Design the jacket support that crowns a valet stand, 2,000 a year, for adult jackets that want 430 to 480 mm of width and at least 35 mm of depth at the shoulders. It stands on two posts, 424 mm between axes, each with a flat 30 mm top and a 13.8 mm glue spigot 40 mm high; measured from those tops, an 18 mm tie bar runs across the stand with its axis at 150 mm, centred, on two glued 6 x 30 mm dowels 24 mm apart that enter the bar by 11 mm. It carries 100 N of clothes, or a 100 N hand on the bar 143.5 mm from the middle, and should look traditional and lightly aged.

The shape is an arch with a raised neck: 467 mm wide, about 36 mm deep along the arms and 38 to 42 mm over the shoulders, so cloth lies on a broad curve. I carve it from beech on a router, from the front and the back, so nothing is undercut in those directions. Sockets and saddle are cut first, while the blank is still square.

The grain runs along the span, which leaves short grain where the shoulders turn down to the posts. The 14 mm sockets run 41 mm up through that region, so the glued spigots bridge it. The ends are flat and 34 mm across, to cover the post tops.

The neck is cut off at 143.5 mm and hollowed 2.5 mm deep for the bar. A hand on the bar puts 14 Nm across the neck's grain. The dowels carry it 19 mm down, to where the neck is about 74 mm wide and the stress is near 1 MPa. Twenty small pits on the front give the aged look.

CAD program (CadQuery, mm):

```python
"""Hanger."""

import cadquery as cq
from math import cos, pi, sin

POST_CENTRES = 424
POST_X = POST_CENTRES / 2
END_ROOM = 1  # past the end of each spigot and dowel
DOWEL_L = 30
DOWEL_HOLE = 6.1
DOWEL_IN_BAR = 11
BAR_DOWEL_PITCH = 24
PAD_T = 2
PIT_D, PIT_DEPTH = 1.5, 1.2  # wormholes of the antique finish
FOOT_H = 70
CROWN_Z = PAD_T + FOOT_H
POST_L = 766
SPIGOT_D, SPIGOT_L = 14, 40  # glued in the hanger, where it bridges the short grain of the shoulder
HANGER_Z = CROWN_Z + POST_L
BAR_L, BAR_D, BAR_Z = 305, 18, 988
BAR_DOWEL_XS, SADDLE_Z = (-BAR_DOWEL_PITCH / 2, BAR_DOWEL_PITCH / 2), BAR_Z - BAR_D / 2 - HANGER_Z
NECK_DOWEL_DEPTH = DOWEL_L - DOWEL_IN_BAR + END_ROOM
HANGER_ROWS = [((0, 69), (0, 166), 38, 4), ((13, 69), (13, 161.5), 38, 4), ((25, 68.5), (25, 143), 38, 3.8),
               ((37, 68), (37, 121.5), 38, 3.4), ((52, 67), (52, 106), 38, 3), ((74, 64.5), (76, 95), 37, 2.6),
               ((100, 61), (104, 88), 36, 2.4), ((126, 55.5), (133, 84), 36, 2.3), ((148, 49), (161, 79.5), 38, 2.3),
               ((163, 42.5), (187, 73.5), 40, 2.3), ((173, 35.5), (209, 64.5), 42, 2.3), ((181, 27), (225, 48.5), 42, 2.2),
               ((187, 18.5), (233, 29), 41, 2.1), ((191.5, 9.5), (232.5, 13), 38, 2), ((195, 0), (229, 0), 34, 2)]
BELLY, NECK_TAPER, NECK_FROM = 24, 0.42, 82  # the deepest line lies so far in at most; the neck thins above it
NECK_H = 143.5  # the neck is cut off here, and hollowed to a saddle for the tie bar
PITS = [(11, 108), (29, 105), (24, 100), (21, 97), (21, 89), (34, 92), (39, 95), (42, 91), (35, 89), (44, 84), (50, 89),
        (53, 82), (35, 81), (44, 80), (77, 79), (65, 75), (-35, 85), (-184, 55), (117, 80), (-158, 71)]


def hanger_section(lower, upper, depth, fullness):
    """Half an oval from the lower to the upper edge, which thins where it rises into the neck."""
    lower, upper = (cq.Vector(x, 0, z) for x, z in (lower, upper))
    way, span = (upper - lower).normalized(), (upper - lower).Length
    belly, points = min(span / 2, BELLY), []
    for turn in (k * pi / 12 for k in range(13)):
        oval = (abs(cos(turn)) ** fullness + abs(sin(turn)) ** fullness) ** (-1 / fullness)
        point = lower + way * (belly - oval * cos(turn) * (belly if cos(turn) > 0 else span - belly))
        rise = min(max((point.z - NECK_FROM) / (NECK_H - NECK_FROM), 0), 1)
        points.append(point - cq.Vector(0, oval * sin(turn) * depth / 2 * (1 - NECK_TAPER * sin(rise * pi / 2) ** 2), 0))
    tangents = [cq.Vector(0, points[1].y, 0), cq.Vector(0, -points[-2].y, 0)]
    curve = cq.Edge.makeSpline(points, tangents=tangents, parameters=list(range(13)), scale=False)
    return cq.Wire.assembleEdges([curve, cq.Edge.makeLine(upper, lower)])


def hanger_front():
    left = [((-x0, z0), (-x1, z1), *rest) for (x0, z0), (x1, z1), *rest in HANGER_ROWS[:0:-1]]
    return cq.Solid.makeLoft([hanger_section(*row) for row in left + HANGER_ROWS])


def pit_floors(front):
    floors = []
    for x, z in PITS:
        line = cq.Edge.makeLine(cq.Vector(x, -50, z), cq.Vector(x, 50, z))
        skin_y = min(v.Y for v in line.intersect(front).Vertices())
        floors.append((x, skin_y + PIT_DEPTH, z))
    return floors


front = hanger_front()

neck_waste = cq.Workplane("XY", origin=(0, 0, NECK_H)).rect(100, 100).extrude(50)
saddle = cq.Workplane("YZ", origin=(0, 0, SADDLE_Z + BAR_D / 2)).circle(BAR_D / 2).extrude(BAR_L / 2, both=True)
dowel_holes = (
    cq.Workplane("XY", origin=(0, 0, SADDLE_Z))
    .pushPoints([(x, 0) for x in BAR_DOWEL_XS])
    .circle(DOWEL_HOLE / 2)
    .extrude(NECK_DOWEL_DEPTH, both=True)
)
spigot_holes = (
    cq.Workplane("XY")
    .pushPoints([(-POST_X, 0), (POST_X, 0)])
    .circle(SPIGOT_D / 2)
    .extrude(SPIGOT_L + END_ROOM)
)
pits = (
    cq.Workplane("XY")
    .pushPoints(pit_floors(front))
    .cylinder(4 * PIT_DEPTH, PIT_D / 2, direct=cq.Vector(0, -1, 0), centered=(True, True, False))
)

hanger = (
    cq.Workplane(obj=front)
    .mirror("XZ", union=True)
    .cut(neck_waste)
    .cut(saddle)
    .cut(dowel_holes)
    .cut(spigot_holes)
    .cut(pits)
)

result = hanger
```
